The job is to hold a rope sheave on its shaft's end and cover the six bolt heads in its face. Take the end of the sheave's hub as zero, positive outwards.

The hub's end is a ring of 25 mm bore and 38 mm outside. The 25 mm shaft stops at -1.5 and has an M6 thread in its middle for a cap screw with a 10 mm head. Round the hub the sheave has a recess 90.6 mm wide, its floor at -0.2; the bolt heads end at -0.3. The sheave's outer face is at +3, and a flat ring label will be stuck on this part.

The screw pulls with about 1 kN, and must clamp the hub, not the shaft. Wet rope runs close by. 200 a year.

One disc can do both jobs if it rests on the hub alone. It is 90 mm in diameter and 3 mm thick, so it fills the recess with 0.3 mm all round and ends flush with the sheave's face. Its back lies 0.2 mm clear of the recess floor and 0.3 mm clear of the bolts, so all the screw's pull goes into the hub.

A spigot of 24.8 mm, 1 mm long, centres it in the hub's bore. It stops 0.5 mm short of the shaft.

The front has a dish 1 mm deep with an 11 mm floor, which seats the screw's head 1 mm lower. With the spigot behind it, 3 mm of metal remain there. The rest of the face is flat for the label.

Every surface is round, so it is turned, from stainless 304 because it stands in the wet.

The model, in CadQuery:

```python
"""Sheave cap."""

import cadquery as cq

CAP_D, CAP_T, DISH_D, DISH = 90, 3, 20, 1
SHAFT_D = 25
CLEAR = {3: 3.4, 4: 4.5, 5: 5.5, 6: 6.6}

# (radius, z) round the turned piece
CAP = [
    (CLEAR[6] / 2, -1),
    ((SHAFT_D - 0.2) / 2 - 0.3, -1),
    ((SHAFT_D - 0.2) / 2, -1 + 0.3),
    ((SHAFT_D - 0.2) / 2, 0),
    (CAP_D / 2, 0),
    (CAP_D / 2, CAP_T - 0.3),
    (CAP_D / 2 - 0.3, CAP_T),
    (DISH_D / 2, CAP_T),
    (11 / 2, CAP_T - DISH),
    (CLEAR[6] / 2, CAP_T - DISH),
]

result = cq.Workplane("XZ").polyline(CAP).close().revolve(360, (0, 0), (0, 1))
```
